Design the upper half of a powered prosthetic knee. It carries the wearer's socket and receives the drive's force. Positions are from the knee axis.

- Above: a 46 × 47 mm pyramid flange, its seat 49 mm up and centred 11 mm ahead; four M5 screws at 36 × 38 mm.
- Axis: a 12 mm axle, held against turning. Bush flanges stand 48 mm apart outside the bracket.
- Drive: an 8 mm pin, 47 mm long with 0.5 mm end chamfers, 27 mm behind and 32.2 mm up. Two links and a spacer fill 36 mm along it; the link eyes have a radius of 8.5 mm.
- Straight stop: a buffer 44 mm wide, its top 20 mm up and centre 28 mm ahead, met 1° past straight.
- Folded stop: two buffers, 36 mm behind and 5 mm down, met at 120.5°.
- Loads: 4.4 kN at the pin; 3.5 kN at the straight stop.
- Ten a year.

The socket's seat, both pivots and the stop must keep their positions under load, so they share one block of 7075, milled from the side, below and above.

Two cheeks, each 5.6 mm thick, form a fork 36.6 mm wide. That leaves 0.6 mm for the links and spacer. Each cheek takes half the pin's load on the 4.7 mm inside the pin's end chamfer: 2.2 kN / (8 × 4.7) = 59 MPa of bearing pressure.

Under the pyramid the roof is 15 mm thick, enough for its blind M5 threads; a window in the middle removes spare metal. Behind, the fork rises to 46.5 mm, because the link eyes reach 40.7 mm.

The front chin stays solid across the full 47.8 mm, so it covers the 44 mm buffer. M3 set screws in both cheeks lock the axle and pin.

The part in build123d (millimetres):

```python
"""Knee bracket."""

import math
from build123d import *

BASE_SLOPE = 9  # only for the ankle's crank pin, which this part doesn't use
CRANK = 42
KNEE_CRANK_ANGLE = 50  # above the thigh's rearward direction; any lower, and the crank pin would meet the drive's ball screw when the knee is folded
ANKLE_CRANK_ANGLE = 0  # only for the ankle's crank pin, like BASE_SLOPE
CHEEK_IN, CHEEK_OUT = 18.3, 23.9
PITCH = {3: 0.5, 4: 0.7, 5: 0.8, 6: 1, 8: 1.25}
FLANGE_TAP = 10.5
LEAD_IN = 0.4
SEAT_PLAY = 0.1  # behind the pyramid's flange
FAR = 70  # beyond the bracket: where open pockets end
PIN_D = 8
AXLE_D = 12
HUB_R = 13
TOP_FLANGE, TOP_PATTERN = (46, 47), (18, 19)  # on the knee bracket
TOP_X, TOP_SEAT, BRACKET_TOP, BRACKET_CHIN = -11, 49, 54, 20.5
KNEE_BRACKET = [(-35, BRACKET_TOP, 2), (-35, BRACKET_CHIN, 2), (-HUB_R, BRACKET_CHIN, 6.5), (-HUB_R, -HUB_R, HUB_R), (6, -HUB_R, 20), (50, -1, 5), (29, BRACKET_TOP, 3)]
BRACKET_ROOF, BRACKET_VAULT, BRACKET_STEP, CHIN_BACK, SLOT_R = 34, 46.5, 10, -22, 8.5
ROOF_WINDOW = (-22, 4, 12.5)  # from x to x, half width
DOWN = (Align.CENTER, Align.CENTER, Align.MAX)
UP = (Align.CENTER, Align.CENTER, Align.MIN)


def polar(r, angle, about=(0, 0)):
    return about[0] + r * math.cos(math.radians(angle)), about[1] + r * math.sin(math.radians(angle))


def side(y):
    """The side view's plane, y from the middle toward the outer side."""
    return Plane.XZ.offset(y)


def shape(corners, radius=0):
    """A sketch through corners (x, y) or (x, y, radius)."""
    with BuildSketch() as sketch:
        Polygon(*[c[:2] for c in corners], align=None)
        for c in corners:
            if r := (c[2] if len(c) > 2 else radius):
                fillet(sketch.vertices().sort_by_distance((*c[:2], 0))[0], r)
    face = sketch.sketch.face()
    return face if face.normal_at().Z > 0 else -face


def box(x0, x1, y0, y1, radius=0):
    return shape([(x0, y0), (x1, y0), (x1, y1), (x0, y1)], radius)


def drill(d, depth, mouth=0):
    """A hole down from each location, with a 90 degree mouth."""
    Cylinder(d / 2, depth, align=DOWN, mode=Mode.SUBTRACT)
    if mouth:
        Cone(d / 2, mouth / 2, (mouth - d) / 2, align=DOWN, mode=Mode.SUBTRACT)


def tap(d, depth):
    """A blind thread, drilled three pitches deeper."""
    drill(d, depth)
    drill(d - PITCH[d], depth + 3 * PITCH[d])


def pattern(half, x=0):
    return [(x + u * half[0], v * half[1]) for u in (-1, 1) for v in (-1, 1)]


def edge_angle(a, b):
    return math.degrees(math.atan2(b[1] - a[1], b[0] - a[0]))


KNEE_PIN, ANKLE_PIN = polar(CRANK, KNEE_CRANK_ANGLE), polar(CRANK, ANKLE_CRANK_ANGLE - BASE_SLOPE)
CHEEK_MID = (CHEEK_IN + CHEEK_OUT) / 2
TOP_FLANGE_SCREWS = pattern(TOP_PATTERN, TOP_X)
PIN_SCREWS = [Pos(x, 0, z) * Rot(0, 90 - angle, 0) for (x, z), angle in ((KNEE_PIN, edge_angle(*KNEE_BRACKET[5:7]) - 90), (ANKLE_PIN, 0))]


def bracket_bores(pin, pin_screws, screw_side):
    """Axle and crank pin bores through both cheeks, and the set screws of both."""
    for face in (side(CHEEK_OUT), side(-CHEEK_OUT).reverse()):
        for spot, d in (((0, 0), AXLE_D), (pin, PIN_D)):
            with Locations(Plane((spot[0], face.origin.Y, spot[1]), z_dir=face.z_dir)):
                drill(d, CHEEK_OUT, d + 2 * LEAD_IN)
    with Locations(*[(0, y, screw_side * HUB_R / 2) for y in (-CHEEK_MID, CHEEK_MID)]):
        Cylinder(1.5, HUB_R + 1, mode=Mode.SUBTRACT)
    with Locations(pin_screws), Locations((0, -CHEEK_MID), (0, CHEEK_MID)):
        Cylinder(1.5, HUB_R, align=UP, mode=Mode.SUBTRACT)


def fork(start):
    """The room between a bracket's cheeks, from a place to the rear."""
    return box(start, FAR, -CHEEK_IN, CHEEK_IN, SLOT_R)


def flange_seat(end):
    """The ledge for a pyramid's flange, open to the front."""
    return box(-FAR, end + SEAT_PLAY, -FAR, FAR)


def roof_window():
    front, rear, half = ROOF_WINDOW
    return box(front, rear, -half, half, SLOT_R)


with BuildPart() as bracket:
    extrude(Plane.XZ * shape(KNEE_BRACKET), CHEEK_OUT, both=True)
    extrude(Plane.XY.offset(BRACKET_ROOF) * fork(CHIN_BACK), -FAR, mode=Mode.SUBTRACT)  # the chin meets the extension buffer over its whole width
    extrude(Plane.XY.offset(BRACKET_VAULT) * fork(BRACKET_STEP), -FAR, mode=Mode.SUBTRACT)
    extrude(Plane.XY.offset(TOP_SEAT) * flange_seat(TOP_X + TOP_FLANGE[0] / 2), FAR, mode=Mode.SUBTRACT)
    extrude(Plane.XY.offset(BRACKET_ROOF) * roof_window(), FAR, mode=Mode.SUBTRACT)
    with Locations((0, 0, TOP_SEAT)), Locations(*TOP_FLANGE_SCREWS):
        tap(5, FLANGE_TAP)
    bracket_bores(KNEE_PIN, PIN_SCREWS[0], -1)

result = bracket.part
```
